We need the fixed part of a brushless motor that drives a quadcopter's propeller directly. Heights are from the arm's top face, on which it stands.

Four M3 screws come up through the arm on a 19 mm circle and reach 3 mm above it. The wound stator has a 13 mm bore and lies from 6 to 13 mm; outside 8.4 mm radius its coils hang down to 4.2 mm, and three leads must get out below them. The shaft runs in two ball bearings, 5 x 11 x 5 mm. It is made for outer bearing faces at 2.5 and 14 mm. The turning ring, 31.6 mm inside, comes down to 5.5 mm.

Loads are 23 N of thrust, upward through the lower bearing, and 0.33 N·m of reaction torque, at 20,000 rpm. The stator runs hot. Make 12,000 a year.

Both bearings must share one axis, so I turn their seats and the stator's column in one chucking, from 7075-T6 aluminium. Milling then opens the legs, and the part is anodised.

The seats are 0.015 mm smaller than the bearings, which are also bonded in, because the aluminium grows more than steel when hot. Between them stands a 1.5 mm step with a 9.6 mm bore, which touches only the outer rings. Thrust pulls the lower bearing up against this step, so the press fit isn't relied on.

The column is 12.94 mm across, leaving a glue film in the stator, and a 15 mm shoulder sets the stator's height at 6 mm. The foot is 3.4 mm thick: the screws end inside it, and the coils stay 0.8 mm above. Four scallops of 5.5 mm radius leave four legs at the screws, and let air in and the leads out.

The part in OpenSCAD (millimetres):

```openscad
// Motor base.

$fn = 96;
eps = 0.01;

LEAD_IN = 0.3;
MOTOR_CIRCLE = 19;
GLUE_GAP = 0.06;
STATOR_Z = [6, 13];
BASE_D = 30;
BASE_FOOT_D = 24;
BASE_T = 3.4;
SCALLOP_R = 5.5;
SCALLOP_AT = 14;
COLUMN_D = 13;
COLUMN_TOP = 14;
SHOULDER_D = 15;
BEARING_D = 11;
BEARING_W = 5;
BEARING_Z = [2.5, COLUMN_TOP - BEARING_W];
BEARING_PRESS = 0.015;  // tight to 130 C, and bonded besides
STEP_D = 9.6;  // the step between the bearings bears on their outer rings only

seat = (BEARING_D - BEARING_PRESS) / 2;
step = STEP_D / 2;
column = (COLUMN_D - GLUE_GAP) / 2;
c = LEAD_IN;
low = BEARING_Z[0] + BEARING_W;
high = BEARING_Z[1];

// The half section (radius, z) of a round piece.
section = [
    [seat + c, 0],
    [BASE_FOOT_D / 2, 0],
    [BASE_D / 2, BASE_T - 0.6],
    [BASE_D / 2, BASE_T],
    [SHOULDER_D / 2, BASE_T],
    [SHOULDER_D / 2, STATOR_Z[0]],
    [column, STATOR_Z[0]],
    [column, COLUMN_TOP - c],
    [column - c, COLUMN_TOP],
    [seat + c, COLUMN_TOP],
    [seat, COLUMN_TOP - c],
    [seat, high],
    [step, high],
    [step, low],
    [seat, low],
    [seat, c]
];

module base() {
    difference() {
        rotate_extrude() polygon(section);

        // air and the leads pass between the four legs
        for (a = [0:90:270])
            rotate(a) translate([SCALLOP_AT, 0, -eps])
                cylinder(r = SCALLOP_R, h = BASE_T + 2 * eps);

        // motor holes
        for (a = [45:90:315])
            rotate(a) translate([MOTOR_CIRCLE / 2, 0, -eps])
                cylinder(r = 1.5, h = BASE_T + 2 * eps);
    }
}

base();
```
